Two upright posts steer the lifting deck of an indoor robot and pull it up short at the top of its 50 mm stroke. Take the underside of the deck's cross bar as datum. Above it the bar has a bored seat, 19.97 mm wide and 12 mm deep, and an M8 countersunk screw comes down through the seat's floor and reaches 17 mm into the post. Below it come a 5 mm stop ring and then a fixed bronze bush, 42 mm long with a 20.1 mm bore. A stop disc is screwed under the post with 15 mm of M8 thread, and meets the bush when the deck is fully up. Each post takes 250 N sideways, and one may have to take the whole 5 kN stop load. 1,000 a year.

The post slides in bronze, so it needs a hard, smooth surface. Ground and hardened 20 mm shaft has that as sold, and only its ends need work on a lathe. The length adds up from the seat: 12 mm in the bar, 5 for the stop ring, 42 for the bush and 50 of stroke, 109 mm in all.

At full height the bar is 55 mm above the bush. There 250 N gives 13.8 N m, about 18 MPa where the post leaves its seat, with the threaded hole allowed for.

The seat is 0.03 mm tight, so the post is pressed in and cannot rock. Both ends are tapped M8, 20 mm deep, which takes either screw with room to spare. If one post takes the 5 kN alone, its M8 screw sees about 137 MPa. Chamfers of 0.5 mm lead the post into seat and bush.

CAD program (CadQuery, mm):

```python
"""Guide post. Its foot stands on z = 0, and the underside of the cross bar is at z = 97."""

import cadquery as cq

PITCH = {3: 0.5, 4: 0.7, 5: 0.8, 6: 1, 8: 1.25, 10: 1.5}
GUIDE_D = 20
GUIDE_L = 109
GUIDE_THREAD = 20


def tapped(body, face, d, depth):
    """Blind threads from a face, drilled two pitches deeper."""
    drill = round(d - PITCH[d], 1)
    return body.faces(face).workplane().cboreHole(drill, d, depth, depth + 2 * PITCH[d])


post = cq.Workplane("XY").circle(GUIDE_D / 2).extrude(GUIDE_L).edges("%CIRCLE").chamfer(0.5)
post = tapped(post, "<Z", 8, GUIDE_THREAD)
post = tapped(post, ">Z", 8, GUIDE_THREAD)

result = post
```
